- Closes a robot joint's motor space, holds the rotor's rear bearing and carries the parts under the cap.
- Datum: its top face, z = 0; angles from the cable port.
- Housing: Ø85 bore ending at z = −6; M3 threads at radius 50, at 75°, 165°, 195° and 285°; Ø112.6 room above.
- Bearing Ø37 × 7, from z = −10.2 to −3.2, clamped from below by a plate with three M2 screws at radius 21, at 0°, 120° and 240°.
- Above: two Ø40 encoder rings, from z = 2 to 6 and from 7 to 11; a read head for each, 0.5 mm from it, at 120° and 240°, on two M2 screws 13.5 mm apart, their line 24.5 mm from the axis; a bridge on the same axis.
- M3 posts: radius 51.5 at 45°, 135°, 225°, 315°; radius 37 at 60°, 180°, 300°; radius 40 at 0°.
- Solenoid nose, threaded M10 × 1.5 and screwed into the carrier, at radius 33, 333°. Heat block at radius 38, 90°, two M3 9 mm apart.
- Wires pass at 0° and 90°, outside radius 44.
- Loads: 100 N bearing preload plus gear thrust; 50 N sideways at the brake pin.
- 9,000 a year.

Concentricity comes first: the rotor, the encoders and the housing share one axis here. So the piece is turned, with a spigot of Ø84.98 in the housing's Ø85 bore and the bearing seat inside that spigot.

The seat is 6.8 mm deep for a 7 mm bearing. The ring stands 0.2 mm proud, and the clamp plate presses on it and not on the aluminium.

On top, a raised Ø41 spigot, 1.5 mm high, does two jobs. It centres the bridge, and a read head pushed against it stands 0.5 mm from its Ø40 encoder ring without a gauge.

The plate is 6 mm thick, which gives the outer M3 posts room for up to two diameters of thread in 6061-T6. The alloy is left bare and leads the heat block's heat to the housing. Two open notches, 15 mm wide, let the wires pass along the housing's wall.

The model, in FreeCAD:

```python
"""Large carrier."""

from math import cos, radians, sin

import FreeCAD as App
import Part
from FreeCAD import Vector

PITCH = {2: 0.4}
CLEARANCE = {3: 3.4}
CLOSE_PLAY = 0.02
LEAD = 0.4

gear_bolt_r = 51
stator_d = 85
bearing_d, bearing_width = 37, 7
window = (15, 28)
plate, spigot, carrier_d, carrier_screws = 6, 4, 112, (75, 165, 195, 285)
pin_r, solenoid, encoder_d, spacer_r = 33, (16, 16, 10), 40, 37
standoff_r, standoffs = 51.5, (45, 135, 225, 315)

CARRIER_BOLT = 3
BEARING_PLATE = 1.5
BEARING_PROUD = 0.2
PLATE_SCREW = (2, 6)
PLATE_SCREWS = (0, 120, 240)
SPACERS = (60, 180, 300)
DECK_SPIGOT = 1.5  # above the carrier
HEAT_BLOCK_AT = 38
HEAT_SCREWS = 9
MOTOR_READER, OUTPUT_READER, MOTOR_LEAD, BRAKE_PIN = 120, 240, 90, 333  # angles from the port
READER, READER_GAP, READER_SCREWS = (8, 18, 3), 0.5, 13.5

plate_screw_r = bearing_d / 2 + 2.5
ledge_d = bearing_d - 3  # what bears on an outer ring ends here
carrier_screw_r = gear_bolt_r - 1
post_r = stator_d / 2 - 2.5
deck_spigot_d = encoder_d + 2 * READER_GAP
reader_r = (deck_spigot_d + READER[0]) / 2

ORIGIN = Vector(0, 0, 0)
UP = Vector(0, 0, 1)
DOWN = Vector(0, 0, -1)


def polar(r, angles, z=0):
    return [Vector(r * cos(radians(a)), r * sin(radians(a)), z) for a in angles]


def half_section(points):
    """The (r, z) outline of a round piece, ready to revolve."""
    corners = [Vector(r, 0, z) for r, z in points]
    return Part.Face(Part.makePolygon(corners + corners[:1]))


def hole(d, depth, at, direction=DOWN):
    return Part.makeCylinder(d / 2, depth, at, direction)


def tapped(d, depth, at, direction=DOWN):
    """A blind thread, with the tap drill two pitches deeper."""
    drill = hole(d - PITCH[d], depth + 2 * PITCH[d], at, direction)
    return hole(d, depth, at, direction).fuse(drill)


def thread_depth(d, engaged):
    return engaged + 2 * PITCH[d]


def carrier_outline():
    """The spigot on the deck centres the bridge, and sets the gap of the read heads that are pushed against it."""
    seat, spigot_r, r, low = bearing_d / 2, (stator_d - CLOSE_PLAY) / 2, carrier_d / 2, -plate - spigot
    floor, pilot, bore = low + bearing_width - BEARING_PROUD, deck_spigot_d / 2, ledge_d / 2
    return [(seat + LEAD, low), (spigot_r - LEAD, low), (spigot_r, low + LEAD), (spigot_r, -plate),
            (r - LEAD, -plate), (r, LEAD - plate), (r, -LEAD), (r - LEAD, 0),
            (pilot, 0), (pilot, DECK_SPIGOT - 0.3), (pilot - 0.3, DECK_SPIGOT), (bore, DECK_SPIGOT),
            (bore, floor), (seat, floor), (seat, low + LEAD)]


def carrier_notches():
    """Angle, and distance of the round end's centre from the axis, of the ways for the bus wires and the motor lead."""
    return [(angle, stator_d / 2 + 1.5 + window[0] / 2) for angle in (0, MOTOR_LEAD)]


def notch(angle, r, depth):
    width = window[0]
    end = Part.makeCylinder(width / 2, depth, Vector(r, 0, -depth))
    way = Part.makeBox(20, width, depth, Vector(r, -width / 2, -depth))
    return end.fuse(way).rotated(ORIGIN, UP, angle)


def reader_screws():
    return [App.Rotation(UP, a).multVec(Vector(reader_r, side * READER_SCREWS / 2, 0))
            for a in (MOTOR_READER, OUTPUT_READER) for side in (1, -1)]


def heat_screws(y=HEAT_BLOCK_AT, z=0):
    return [Vector(side * HEAT_SCREWS / 2, y, z) for side in (1, -1)]


def deck_threads():
    """For the board's spacers, the tie post and the large joint's heat block."""
    return [*polar(spacer_r, SPACERS), Vector(post_r, 0, 0), *heat_screws()]


def plate_thread():
    return thread_depth(PLATE_SCREW[0], PLATE_SCREW[1] - BEARING_PLATE - BEARING_PROUD)


through = plate + spigot
part = half_section(carrier_outline()).revolve(ORIGIN, UP, 360)

cuts = [notch(angle, r, through) for angle, r in carrier_notches()]
cuts += [hole(CLEARANCE[CARRIER_BOLT], through, p) for p in polar(carrier_screw_r, carrier_screws)]
cuts += [hole(3, through, p) for p in polar(standoff_r, standoffs) + deck_threads()]
cuts += [tapped(2, thread_depth(2, 3), p) for p in reader_screws()]
cuts += [hole(solenoid[2], through, p) for p in polar(pin_r, [BRAKE_PIN])]
cuts += [tapped(PLATE_SCREW[0], plate_thread(), p, UP) for p in polar(plate_screw_r, PLATE_SCREWS, -through)]

result = part.cut(cuts).removeSplitter()
Part.show(result)
```
